Bearing cup for the ball joints of a food-packing robot's rods. All heights are from the ball's centre, along the cup's axis.

- The ball is hardened steel, 15.88 mm across, on an 8 mm neck, and swings by 45 degrees.
- The aluminium holder has a 19.00 mm bore that ends at 1.4 mm on the open side. It runs 6 mm deep the other way and ends in a 118 degree drill cone. A 3 mm screw hole in the middle of the cone serves to push the cup out.
- The rod loads the cup across its axis with up to 1,100 N. A spring keeps the ball seated.
- In a crash the ball must come out freely.
- No lubricant is allowed. Play should stay under 0.1 mm. Wear dust must have somewhere to go.
- 3,600 a year.

Acetal runs dry on hardened steel, and turning holds the cup and the press fit true to each other in one chucking. Moulding would shrink unevenly, because the wall is 1.5 mm at the side and thicker toward the back.

The outside is 19.05 mm, a press of 0.05 mm. That closes the 16 mm cup by about as much and leaves 0.07 mm of play on the ball. The back is a cone that stops on the drill's cone, with a 6 mm flat for the ejecting screw.

The cup stays round for 0.8 mm past the ball's centre and then runs straight to the lip at 1.4 mm, flush with the holder, so metal backs the whole wall. Once pressed in, its mouth is about as wide as the ball, so it doesn't hold the ball back in a crash. About 113 mm² faces the rod's pull, so 1,100 N makes 10 MPa on average, with more at the middle. A 6 mm pocket in the floor collects dust.

The part in build123d (millimetres):

```python
"""Liner. The cup opens toward +z."""

import math
from build123d import *

BALL_D = 16
LINER_D, LINER_LONG, LINER_PRESS = 19, 6, 0.05  # the press closes the cup by as much, which leaves the ball 0.07 of play
LINER_LIP = 1.4
LINER_WRAP = 0.8
EJECT_D, DIRT_D, DIRT_LOW = 3, 6, -8.2  # an M3 screw in the holder, behind the liner, jacks a worn one out; a pocket in the cup's floor takes wear dust
POINT = math.tan(math.radians(31))  # a drill's point, per unit of radius
ON_FLOOR = (Align.CENTER, Align.CENTER, Align.MIN)
HANGING = (Align.CENTER, Align.CENTER, Align.MAX)


def turned(outline):
    """The solid of revolution about z with this outline of (radius, z)."""
    with BuildPart() as part:
        with BuildSketch(Plane.XZ):
            Polygon(*outline, align=None)
        revolve(axis=Axis.Z)
    return part.part


LINER_BACK = -LINER_LONG - (LINER_D / 2 - EJECT_D) * POINT
LINER_MOUTH = math.sqrt((BALL_D / 2) ** 2 - LINER_WRAP**2)


def liner_outline():
    """(radius, z) from the lip down the outside: the press fit, its lead-in, and the cone that stops it."""
    r = (LINER_D + LINER_PRESS) / 2
    return [(r - 0.2, LINER_LIP), (r, LINER_LIP - 0.2), (r, 1 - LINER_LONG), (r - 0.4, -LINER_LONG - (LINER_D / 2 - r + 0.4) * POINT), (EJECT_D, LINER_BACK), (0, LINER_BACK)]


with BuildPart() as part:
    add(turned([(0, LINER_LIP), *liner_outline()]))
    Sphere(BALL_D / 2, mode=Mode.SUBTRACT)
    Cylinder(LINER_MOUTH, LINER_LIP, align=ON_FLOOR, mode=Mode.SUBTRACT)
    Cylinder(DIRT_D / 2, -DIRT_LOW, align=HANGING, mode=Mode.SUBTRACT)

result = part.part
```
